Grippers bolt to this part, the last link of an 80 kg handling robot. Distances run outward from the face of the reducer that turns it.

- Gripper side: ISO 9409-1-80-6-M8, that is six M8 on Ø80, a Ø50 H7 recess, a Ø8 H7 pin hole on Ø80 and a Ø100 h8 rim.
- Reducer side: a Ø95.96 round to centre on; five M10 threads, 16 deep, on Ø76 at 0°, 60°, 120°, 240° and 300°; a Ø8 dowel at 180°, 30 mm from the axis, standing 8 mm out. An O-ring 38 × 2 in the reducer's face, inside the screws, seals its grease in against this part. The reducer's case, which does not turn with the part, begins 4 mm behind the face.
- A shaft seal 100 × 110 × 6 runs on the rim, its lip only about 1 mm outside the reducer's face. The ring that holds it ends at 7 mm.
- Twist: 677 N m at peak. The load's centre is 100 mm ahead and 100 mm off the axis.
- No open path for coolant through the part.
- Grippers are changed often, in coolant.
- One per robot, 400 a year.

Rim, recess and face must run true to each other, so they are turned in one chucking. C45 gives threads that stand frequent gripper changes, and nickel plating keeps coolant off the bare face.

The body is 18 mm thick. The M10 heads are sunk 11 mm, 1 below the gripper's face, with 7 mm of steel under them. The twist asks 677 / 0.038 / 5 = 3.6 kN of friction at each screw, or 30 kN of clamping at a coefficient of 0.12, so the screws are class 12.9.

The seal's lip runs almost at the flange's back edge. A skirt, 2 mm thick and 3 long, therefore reaches back over the reducer. It centres the flange and carries the seal's track on past the lip.

The M8 threads lie 30° from the nearest M10 heads and are blind, 12 deep. Both pin holes are blind too, 9 deep on the gripper's side and 8 on the reducer's. The recess is 6 deep, with a Ø20 step to 9. Only the M10 holes go through. Their screws are set with sealing thread locker, but that leaves a gap of 0.5 mm round each shank, by which coolant that creeps under a head would reach the joint and get in behind the shaft seal. Each head is therefore bedded in sealant as well.

The model, in OpenSCAD:

```openscad
// Tool flange. z = 0 is the skirt's end and +z points to the gripper; the reducer's face is at z = 3 and the gripper's at z = 21.

$fn = 96;

CLEARANCE = 11;    // M10
COUNTERBORE = 17;
LEAD_IN = 0.6;     // chamfer at every seat, spigot and shaft end
eps = 1;

HAND = 165;        // from the wrist's centre to the gripper's face
J6_AT = -147;      // the reducer's face, 147 from the wrist's centre

CARRIER = 96;
CARRIER_CIRCLE = 76;
CARRIER_DOWEL = 30;  // radius at which the carrier's dowel stands
DOWEL = [8, 16];

FLANGE_SKIRT = 3;  // centres the tool flange on the carrier, and carries the seal's track on past the lip
TOOL_FLANGE = [100, HAND + J6_AT + FLANGE_SKIRT];  // ISO 9409-1-80-6-M8: rim 100 h8, recess 50 H7
TOOL_RECESS = [[50, 6], [20, 9]];  // diameter, depth
TOOL_CIRCLE = 80;
TOOL_THREAD = 8;
TOOL_DRILL = 6.8;


// A stepped hole down from z = 0; steps: [diameter, depth]
module hole(steps) {
    for (step = steps)
        translate([0, 0, -step[1]])
            cylinder(d = step[0], h = step[1] + eps);
}

module reamed(d, depth) {
    hole([[d, depth], [d - 0.2, depth + 1]]);
}

module ring(angles, circle) {
    for (angle = angles)
        rotate(angle)
            translate([circle / 2, 0, 0])
                children();
}

// The turned piece, with its recess and pilot
module turned() {
    rim = TOOL_FLANGE[0] / 2;
    top = TOOL_FLANGE[1];
    pilot = CARRIER / 2;
    recess = TOOL_RECESS[0][0] / 2;
    floor_z = top - TOOL_RECESS[0][1];
    centre = TOOL_RECESS[1][0] / 2;
    centre_z = top - TOOL_RECESS[1][1];

    rotate_extrude($fn = 192)
        polygon([
            [0, FLANGE_SKIRT],
            [pilot, FLANGE_SKIRT],
            [pilot, LEAD_IN],
            [pilot + LEAD_IN, 0],
            [rim - LEAD_IN, 0],
            [rim, LEAD_IN],
            [rim, top - LEAD_IN],
            [rim - LEAD_IN, top],
            [recess + LEAD_IN, top],
            [recess, top - LEAD_IN],
            [recess, floor_z],
            [centre + LEAD_IN, floor_z],
            [centre, floor_z - LEAD_IN],
            [centre, centre_z],
            [0, centre_z]
        ]);
}

difference() {
    turned();

    translate([0, 0, TOOL_FLANGE[1]]) {
        // carrier's screws; the place on -x is left to a dowel
        ring([0, 60, 120, 240, 300], CARRIER_CIRCLE)
            hole([[COUNTERBORE, 11], [CLEARANCE, TOOL_FLANGE[1] - FLANGE_SKIRT + eps]]);

        // gripper's threads
        ring([30 : 60 : 330], TOOL_CIRCLE)
            hole([[TOOL_THREAD, 12], [TOOL_DRILL, 14]]);

        // gripper's dowel
        translate([-TOOL_CIRCLE / 2, 0, 0])
            reamed(8, 9);
    }

    // carrier's dowel
    translate([-CARRIER_DOWEL, 0, FLANGE_SKIRT])
        rotate([180, 0, 0])
            reamed(DOWEL[0], DOWEL[1] / 2);
}
```
